On a cantilever brake, the cable housing must end at a fixed point above the wheel, while the bare wire goes on and pulls the brake arms. This part holds that point on a bicycle frame.

Datum: midway between the two seatstays, in the plane of their axes.

- Seatstays: 14 mm in diameter, axes 25.2 mm to each side, spreading by 6.2 degrees each towards the wheel.
- Housing stop: a barrel 8 mm in diameter and 12 long, parallel to the middle line between the stays, its axis 34.5 mm above the datum plane.
- Load: 600 N along the barrel, towards the wheel.
- It must not yield or flex noticeably, or the brake feels soft.
- Weather: rain, mud, salt.
- 10,000 pieces a year.

The load runs along the stays, so the part should be deep in that direction and can be thin across it. A strip of 3 mm S355, blanked and folded twice, does this in one piece.

The middle is a flat whose top lies at 30.5 mm, which puts the 8 mm barrel's axis at 34.5. Two legs fold down by 55 degrees and point straight at the stays' axes. The bend radius is 3 mm, one thickness.

Each leg takes 300 N about 35 mm from its foot. It widens from 10 mm at the top to 18 at the foot, where the moment is largest: 300 x 35 / (3 x 18² / 6) = 65 MPa. The feet are cut at a slant to follow the stays' spread.

A straight edge on a round tube touches only along its middle, so the brass fillet at each foot carries the load. That joint is what needs testing. The part is painted with the frame.

The model, in CadQuery:

```python
"""Rear hanger, drawn upside down.

The origin is in the middle of the flat's top, 30.5 mm above the brief's datum.
z points down to the plane of the stays' axes, and x along their middle line towards the wheel.
"""

from math import atan2, cos, degrees, radians, sin, tan
import cadquery as cq

SEAT_ANGLE = 71.5
STAY_ANGLE = 130.5
REAR_AXLE = cq.Vector(474, 0, 74)
REAR_HUB = 130
SEAT_D = 28
STAY_D = 14
STAY_ON_SEAT = 458
STAY_SCALLOP = 2
STAY_GAP = 44
TIP_OUT = 4
YOKE_AT, YOKE_H, YOKE_ANGLE, YOKE_WEB, YOKE_FOOT, YOKE_T = 57, 30.5, 55, 6, 18, 3
RING_D = 45


def toward(angle):
    """Unit vector in the frame's plane, so many degrees up from +x."""
    return cq.Vector(cos(radians(angle)), 0, sin(radians(angle)))


CRANK = cq.Vector(0, 0, RING_D / 2)
STAY_FOOT = REAR_AXLE + toward(STAY_ANGLE) * STAY_GAP
STAY_RUN = (STAY_FOOT - (CRANK + toward(SEAT_ANGLE) * STAY_ON_SEAT)).Length
STAY_Y = (SEAT_D + STAY_D) / 2 - STAY_SCALLOP
STAY_SPLAY = degrees(atan2(REAR_HUB / 2 + TIP_OUT - STAY_Y, STAY_RUN))


def stay_y(x):
    return STAY_Y + x * tan(radians(STAY_SPLAY))


def rear_hanger():
    a, root = radians(YOKE_ANGLE), YOKE_WEB / 2
    foot = lambda x: root + (stay_y(YOKE_AT + x) - YOKE_WEB / 2) * cos(a) + (YOKE_H - 2 * YOKE_T) * sin(a) - STAY_D / 2
    hinge_z = 2 * YOKE_T  # inside bend radius equals the thickness

    web = cq.Workplane("XY").box(10, YOKE_WEB, YOKE_T, centered=(True, True, False))
    bend = (
        cq.Workplane("XZ", origin=(0, root, 0))
        .center(0, YOKE_T / 2)
        .rect(10, YOKE_T)
        .revolve(YOKE_ANGLE, (0, hinge_z - YOKE_T / 2, 0), (1, hinge_z - YOKE_T / 2, 0))
    )
    flange = (
        cq.Workplane("XY")
        .polyline([
            (5, root),
            (5, root + 1),
            (YOKE_FOOT / 2, foot(YOKE_FOOT / 2)),
            (-YOKE_FOOT / 2, foot(-YOKE_FOOT / 2)),
            (-5, root + 1),
            (-5, root),
        ])
        .close()
        .extrude(YOKE_T)
        .edges("|Z").edges(">X or <X").fillet(1)
        .rotate((0, root, hinge_z), (1, root, hinge_z), YOKE_ANGLE)
    )
    side = bend.union(flange)
    return web.union(side).union(side.mirror("XZ"))


result = rear_hanger()
```
